Under a tall outdoor figure lie two parallel base rails, 63.5 mm high and 76.2 mm wide, with their inner faces 533.8 mm apart. This member joins them at the front, about two thirds of the way back and at the rear, and keeps them from rolling when side wind bends the legs that stand on them: up to 200 N m at each end. The rails lie flat on a trolley or on the ground, so nothing may stand below their underside. One of the three also carries a light post, 38 mm square, on its top; 90 are needed a year.

The job is bending at the ends, where each rail tries to roll. A square box tube, 63.5 x 63.5 x 3 mm, has a section modulus of about 13,300 mm³ with its rounded corners, so 200 N m gives only 15 MPa. A smaller tube would carry that. The size comes from the rails instead: at their full height the tube can be welded all round, it holds the rail over its whole side, and top and bottom stay flush so that the base lies flat. The seams on the underside are ground flush with the rails, as a proud bead would lift them off the ground.

It is S235, sawn square to 533.8 mm, the gap between the rails. No other shaping is needed, which suits a part that a welder only has to drop between two rails.

Both ends are closed by the welds. A 4 mm hole through one wall at mid length lets hot air out while the last seam is run. That wall goes underneath, so that rain does not run in and water can drain.

The model, in FreeCAD:

```python
"""Base cross. It runs along z from rail to rail; x points up in the base, so the vent is in the underside."""

import FreeCAD as App
import Part
from FreeCAD import Vector

BASE_RAIL, BASE_CROSS = (63.5, 76.2, 3), (63.5, 63.5, 3)
TRACK = 305
X = Vector(1, 0, 0)


def rounded_bar(w, h, radius, length):
    bar = Part.makeBox(w, h, length, Vector(-w / 2, -h / 2, 0))
    corners = [e for e in bar.Edges if e.BoundBox.ZLength > length / 2]
    return bar.makeFillet(radius, corners)


def box_section(w, h, wall, length):
    outer = rounded_bar(w, h, 2 * wall, length)
    inner = rounded_bar(w - 2 * wall, h - 2 * wall, wall, length)
    return outer.cut(inner)


VENT = 4  # lets the air out of a tube that is welded shut

stock = BASE_CROSS
length = 2 * TRACK - BASE_RAIL[1]

bar = box_section(*stock, length)
vent = Part.makeCylinder(VENT / 2, stock[2] + 2, Vector(-stock[0] / 2, 0, TRACK - BASE_RAIL[1] / 2), X)

result = bar.cut(vent)
Part.show(result)
```
